A 10 kg electronics box hangs between the two track frames of an underwater robot. At each of four points an M6 screw passes through a 5 mm aluminium side plate into the box, whose mounting face lies 14 mm from the plate. This part fills that gap and carries the screw's clamping force, about 7 kN, in sea water. Bearing caps elsewhere on the plates stand 13 mm into the gap, so it must stay open. Knocks reach 5 g. The brush head also leans on the front of the box: a 1.5 kN bump on the end of its brushes puts about 700 N across each screw on that side. We need 80 a year.

The part works only in compression. A 5 g knock on 10 kg is about 120 N a point, and friction under 7 kN of clamping holds that many times over. The bump on the brushes is the harder case: at a friction coefficient of 0.15 each point holds 0.15 x 7,000 = 1,050 N, which is 1.5 times the 700 N.

I turn a plain ring from 6061-T6 bar, the same metal family as plate and box, so it makes no galvanic pair with them in the sea. It would make one with the stainless screw in its bore, so it is anodised and sealed. It is 14 mm long, with a 6.6 mm bore for the M6 screw. The outside is 12 mm. After the 0.5 mm chamfers the end face still measures about 50 mm², so the pressure is 7,000 / 50 = 140 MPa, well under the alloy's yield. Both ends are alike, so it cannot go in the wrong way round.

CAD program (CadQuery, mm):

```python
"""Tub spacer."""

import cadquery as cq

CLEAR = {3: 3.4, 4: 4.5, 5: 5.5, 6: 6.6, 8: 9, 10: 11}
LEAD_IN = 0.5
TRACK_X = 185
TRACK_SPAN = 90  # between the side plates
PLATE_T = 5
INNER_X = TRACK_X - TRACK_SPAN / 2
INNER_FACE = INNER_X - PLATE_T
SPACER_X = 121


spacer = (
    cq.Workplane("XY")
    .circle(12 / 2)
    .circle(CLEAR[6] / 2)
    .extrude(INNER_FACE - SPACER_X)
    .faces("|Z")
    .edges()
    .chamfer(LEAD_IN)
)

result = spacer
```
